It carries the electrics in a cart's closed control box and spreads the motor controller's heat, about 120 W, over the box's 2 mm steel floor. Positions (x, y) are from its centre.
- Floor: 526 × 400 inside, from y −215 at the front to 185; M4 studs at x 0 and ±235, y ±130.
- It goes in from above, through an opening of 498 × 373 over the floor's middle, and behind the isolator switch, which reaches back to y −145.
- M4 screws, 7 mm into this part:
  - controller (0 and 120, 77 and −87)
  - contactor (205, ±47)
  - converter (−195, −23 and −97)
  - radio (−85, −23 and −97)
  - fuse (155, −48 and −102)
  - safety unit (−73 and −187, 124)
  - cable mounts (−195, −80, 30 and 110, −125)
- Circuit board on M3 clinch standoffs, 4.2 holes: x −225, −130 and −35, y 0 and 100.
- Every unit is fitted to it on the bench first.
- 60 a year.

The box's floor alone can't spread the heat. If 60 W flows to each side over some 60 mm, a 2 mm steel sheet 280 wide would need about 130 K to drive it. Aluminium 8 mm thick needs about 12 K. So the plate is 5052 aluminium and lies flat on the floor, with heat paste in the joint.

The 8 mm also takes the full 7 mm of the M4 screws, so the 18 screw holes are tapped straight into the plate, with no nuts to reach from below.

At 490 × 280 it takes in every unit and all six studs, and drops into the box with room before and behind it for fingers and cables. The studs pass through 4.5 holes, so the plate goes in with every unit on it and is held by six nuts. The outline is laser-cut. All the holes are drilled, and 18 of them tapped: the standoffs need theirs straight and within +0.08 mm, which a laser doesn't hold through 8 mm.

The part in CadQuery (millimetres):

```python
"""Equipment plate. It spreads the controller's heat over the box's floor, on which it lies; both joints have heat paste."""

import cadquery as cq

CLEAR = {3: 3.4, 4: 4.5, 5: 5.5, 6: 6.6, 8: 9, 10: 11, 12: 13.5, 16: 17.5, 24: 26}  # ISO 273
STANDOFF_D = 4.2
CHASSIS, CHASSIS_Y = (490, 280, 8), -1985  # the plate's size, and its centre's y in the cart; every y below is the cart's too, until CHASSIS_Y is taken off
CHASSIS_STUDS = [(k * 235, CHASSIS_Y + s * 130) for k in (-1, 0, 1) for s in (1, -1)]
CONTROLLER_AT = (60, -1990)
CONTROLLER_PITCH = (120, 164)
CONTACTOR_AT = (205, -1985)
CONTACTOR = (50, 80, 65)
CONVERTER_AT, CONVERTER = (-195, -2045), (70, 60, 32)
RADIO_AT = (-85, -2045)
RADIO = (100, 60, 40)
SAFETY_AT = (-130, -1861)
SAFETY = (22.5, 100, 114)
FUSE_BLOCK_AT, FUSE_BLOCK = (155, -2060), (20, 40, 24)
TRUNK_XS = (-195, -80, 30, 110)
TRUNK_Y = -2110
EAR = 7
BOARD_AT = (-130, -1935)
BOARD_PITCH = (95, 100)


def corners(x, y):
    return [(x, y), (-x, y), (-x, -y), (x, -y)]


def ears(at, size):
    """The two screws of a module, before and behind it."""
    return [(at[0], at[1] + s * (size[1] / 2 + EAR)) for s in (1, -1)]


MODULE_SCREWS = [*[(CONTROLLER_AT[0] + x, CONTROLLER_AT[1] + y) for x, y in corners(CONTROLLER_PITCH[0] / 2, CONTROLLER_PITCH[1] / 2)],
                 *ears(CONTACTOR_AT, CONTACTOR), *ears(CONVERTER_AT, CONVERTER), *ears(RADIO_AT, RADIO), *ears(FUSE_BLOCK_AT, FUSE_BLOCK),
                 *[(SAFETY_AT[0] + y, SAFETY_AT[1]) for _, y in ears((0, 0), SAFETY)], *[(x, TRUNK_Y) for x in TRUNK_XS]]
BOARD_HOLES = [(i * BOARD_PITCH[0], j * BOARD_PITCH[1] / 2) for i in (-1, 0, 1) for j in (1, -1)]
BOARD_SCREWS = [(BOARD_AT[0] + x, BOARD_AT[1] + y) for x, y in BOARD_HOLES]

plate = (
    cq.Workplane("XY")
    .box(*CHASSIS)
    .edges("|Z")
    .fillet(5)
    .faces(">Z")
    .workplane(origin=(0, 0, 0))
    .pushPoints([(x, y - CHASSIS_Y) for x, y in CHASSIS_STUDS])
    .hole(CLEAR[4])
    .pushPoints([(x, y - CHASSIS_Y) for x, y in BOARD_SCREWS])
    .hole(STANDOFF_D)
    .pushPoints([(x, y - CHASSIS_Y) for x, y in MODULE_SCREWS])
    .hole(4)
)

result = plate
```
